Carries a drone's camera from the yaw motor down to the roll motor. Datum: where roll and pitch axes cross; x across, y rearward, z up.

- Yaw motor: vertical axis at y 21; its output faces down at z 92.
- Roll motor: on the y axis; its mounting face is at y 102.
- Both: 38 mm across, four M2.5 on an 18 mm circle, 7 mm hollow shaft. The roll motor's socket lies 14 mm above its axis and needs an 8 mm opening.
- Three 2.2 mm leads come through the yaw motor's shaft. Two go on into the roll motor's shaft and one into its socket, all protected from rain.
- A PTFE bush, 8 mm outside, 7 inside and 3.5 long, lines the arm's hole at the roll motor's shaft, where the leads twist. A 38 mm cap under the heads of that motor's screws covers this end of the arm.
- Stops: a 3 mm pin at x −8, y 41, pointing up; two 4 mm pins at x ±8, z 29.8, pointing forward.
- The camera sweeps a sphere of 83 mm radius about the datum.
- Load: 1 kg at the datum, at 2 g.
- Outdoors; 100 a year.

Between the swept sphere and the yaw motor's face only 9 mm are free, so the arm is a flat band 8 mm thick. It is 24 mm wide, enough for the 18 mm screw circle. It runs rearward under the yaw motor, slants down at 45 degrees and ends behind the roll motor. One piece milled from 6061 keeps the two motor faces square to each other.

The load acts about 106 mm ahead of the upright part: 19.6 N × 106 mm = 2.1 N m. The weakest section passes through the holes of the two roll stop pins and sees about 21 MPa, far below yield.

A groove in the outer face, 8 mm wide and 4.5 deep, takes the three leads side by side and leaves depth for a cover strip. It runs out at both ends of the band, where silicone stops it against rain. The web under it is 3.5 mm thick. The pin holes are 0.02 mm under size, for a press fit. Both ends are rounded about the motor axes.

CAD program (build123d, mm):

```python
"""Yaw arm. The origin is the brief's datum, but here x runs rearward, y up and z across."""

from math import cos, radians, sin, sqrt
from build123d import *

CLEAR = {2.5: 2.9, 3: 3.4, 4: 4.5, 5: 5.5, 6: 6.6}
LEAD = 0.5  # lead-in chamfer of bores and spigots
OVERHANG = 21
SERVO_L = 18
SERVO_PCD = 18
SERVO_BORE = 7
SERVO_PORT_X = 14
PORT_HOLE = 8
BAND_W, BAND_T, BAND_R, GROOVE_W, GROOVE_DEPTH = 24, 8, 6, 8, 4.5
YAW_ARM_Z, YAW_ARM_CORNER = 84, 30
YOKE_Y = 76
ROLL_SWING = 45
OVERRUN = 3
STOP_PIN, ROLL_PIN, STOP_SIDE, DOWEL_PRESS = (3, 12), (4, 30), 8, 0.02
YAW_STOP = 20
ROLL_STOP = (BAND_W / 2 + ROLL_PIN[0] / 2 + STOP_SIDE * sin(radians(ROLL_SWING + OVERRUN))) / cos(radians(ROLL_SWING + OVERRUN))
YAW_ARM_Y = YOKE_Y + BAND_T + SERVO_L
IDLER_D = 11
IDLER_FIT = IDLER_D - 0.015
IDLER_SEAT = 7
IDLER_LIP = 9
DOWN = (Align.CENTER, Align.CENTER, Align.MAX)
CUT = Mode.SUBTRACT


def square_pattern(pcd):
    """Four holes on a circle, at 45 degrees to the axes."""
    a = pcd / 2 / sqrt(2)
    return [(a, a), (-a, a), (-a, -a), (a, -a)]


def drill(d, depth):
    """A hole from each current location downward."""
    Cylinder(d / 2, depth, align=DOWN, mode=CUT)


def lead_in(d, size=LEAD):
    Cone(d / 2, d / 2 + size, size, align=DOWN, mode=CUT)


def band_edge(line, out):
    """The corners of a band's inner line, moved outward (to its right); each bend is of 45 degrees."""
    ways = [(Vector(b) - Vector(a)).normalized() for a, b in zip(line, line[1:])]
    normals = [Vector(w.Y, -w.X) for w in ways]
    mitres = [(a + b) / (1 + a.dot(b)) for a, b in zip([normals[0], *normals], [*normals, normals[-1]])]
    return [Vector(p) + m * out for p, m in zip(line, mitres)]


def band(line, start, end):
    """The strip of a gimbal arm that lies between start and end outside its inner line."""
    inner, outer = band_edge(line, start), band_edge(line, end)
    with BuildSketch() as strip:
        with BuildLine():
            FilletPolyline(*inner, radius=BAND_R + start)
            FilletPolyline(*outer, radius=BAND_R + end)
            Line(inner[0], outer[0])
            Line(inner[-1], outer[-1])
        make_face()
    return strip.sketch


YAW_ARM_LINE = [(YAW_ARM_Y, -BAND_W / 2), (YAW_ARM_Y, YAW_ARM_Z - YAW_ARM_CORNER), (YAW_ARM_Y - YAW_ARM_CORNER, YAW_ARM_Z), (OVERHANG - BAND_W / 2, YAW_ARM_Z)]


def pad(x, y, outward, inward):
    """A motor's place on the inner face of a band: z points out through the band, x along it away from its end."""
    return Plane((x, y, 0), x_dir=(*inward, 0), z_dir=(*outward, 0)).location


YAW_ARM_PADS = [pad(YAW_ARM_Y, 0, (1, 0), (0, 1)), pad(OVERHANG, YAW_ARM_Z, (0, 1), (1, 0))]
YAW_DOWEL = YAW_ARM_PADS[1] * Pos(YAW_STOP, STOP_SIDE, BAND_T)
ROLL_DOWELS = [YAW_ARM_PADS[0] * Pos(ROLL_STOP, side * STOP_SIDE, BAND_T) for side in (-1, 1)]  # the two roll stop pins
YAW_ARM_STOPS = [(YAW_DOWEL, STOP_PIN[0]), *[(place, ROLL_PIN[0]) for place in ROLL_DOWELS]]
line = YAW_ARM_LINE
motors = YAW_ARM_PADS
stops = YAW_ARM_STOPS
idler = None

with BuildPart() as arm:
    extrude(band(line, 0, BAND_T), BAND_W / 2, both=True)
    for end in (motors[0], idler or motors[1]):
        with BuildSketch(Plane(end)):
            Rectangle(BAND_W, 2 * BAND_W, align=(Align.MAX, Align.CENTER))
            Circle(BAND_W / 2, mode=CUT)
        extrude(amount=BAND_T, mode=CUT)
    extrude(band(line, BAND_T - GROOVE_DEPTH, BAND_T + 1), GROOVE_W / 2, both=True, mode=CUT)
    with Locations(*[face * Pos(0, 0, BAND_T) for face in motors]):
        drill(SERVO_BORE, BAND_T)
        with Locations(*square_pattern(SERVO_PCD)):
            drill(CLEAR[2.5], BAND_T)
    with Locations(*[motors[0] * Pos(x, 0, BAND_T) for x in (0, SERVO_PORT_X)]):
        drill(PORT_HOLE, BAND_T)
    for place, d in stops:
        with Locations(place):
            drill(d - DOWEL_PRESS, BAND_T)
    if idler:
        with Locations(idler * Pos(0, 0, BAND_T)):
            drill(IDLER_FIT, IDLER_SEAT)
            lead_in(IDLER_FIT)
            drill(IDLER_LIP, BAND_T)
            with Locations(*square_pattern(SERVO_PCD)):
                drill(2.5, BAND_T)

result = arm.part
```
